- Task: a spacer round the flexing cup of a strain wave gear. It holds the output bearing in line with the gear's fixed ring and keeps the grease in.
- Datum: the fixed ring's front face. The output bearing's rear face lies 18.5 mm in front of it.
- Both neighbours have a 45.99 mm spigot, 4 mm long, reaching into this part. They are 60 and 62 mm wide outside.
- Eight M3 screws on a 54 mm circle pass from the bearing through everything into the motor's housing.
- The cup inside is 42.2 mm wide and bulges slightly as it turns.
- An O-ring, 47 × 1 mm, seals each face.
- Tilting load through the bearing: about 90 N m.
- Volume: 900 a year. The output turns round the outside, with a bore of 65 mm.

Alignment is the whole job, so both spigots enter one straight 46 mm bore, cut in a single pass to H6. Two separate seats could be out of line; one bore cannot. Between the spigots it also leaves 1.9 mm round the cup for its bulge.

The part is a turned ring of 6061-T6, 62 mm outside to match the bearing and 18.5 mm long. The 8 mm wall gives the 3.4 mm screw holes metal on both sides. A tilt of 90 N m loads the worst screw with 4 × 90 ÷ (8 × 0.054) = 830 N, well below what an M3 screw of class 12.9 clamps with, so the faces stay shut.

Each end has a rebate, 49 mm wide and 0.8 mm deep, where the 1 mm O-ring is pressed flat inside the screw circle. Beyond it, 2.6 mm of each spigot still bears in the bore.

CAD program (CadQuery, mm):

```python
"""Small gear housing. The datum, the fixed ring's front face, is at z = 20.5; the output bearing's rear face is above it, at z = 39."""

import cadquery as cq

BREAK = 0.3  # broken edge
CLEAR = {2.5: 2.9, 3: 3.4, 4: 4.5, 5: 5.5, 6: 6.6}
CORD_W = 1.5
CORD_DEPTH = 0.8
BOSS_SEAT = 2

deck = 14
spline_w, pilot, cup_l = 6.5, 46, 27
circle, count, start = 54, 8, 0  # a bolt circle: diameter, holes, angle of the first
gear_m = 3
race_d = 62

spline_top = deck + spline_w
cup_top = deck + cup_l
race_z = cup_top - BOSS_SEAT
rebate = pilot + 2 * CORD_W

low, high = spline_top, race_z
housing = (
    cq.Workplane("XY", origin=(0, 0, low))
    .circle(race_d / 2)
    .circle(pilot / 2)
    .extrude(high - low)
    .faces(">Z").workplane().circle(rebate / 2).cutBlind(-CORD_DEPTH)
    .faces("<Z").workplane().circle(rebate / 2).cutBlind(-CORD_DEPTH)
    .edges("%CIRCLE")
    .filter(lambda e: abs(e.radius() - rebate / 2) > 0.01)
    .chamfer(BREAK)
    .faces(">Z").workplane()
    .polarArray(circle / 2, start, 360, count)
    .hole(CLEAR[gear_m])
)

result = housing
```
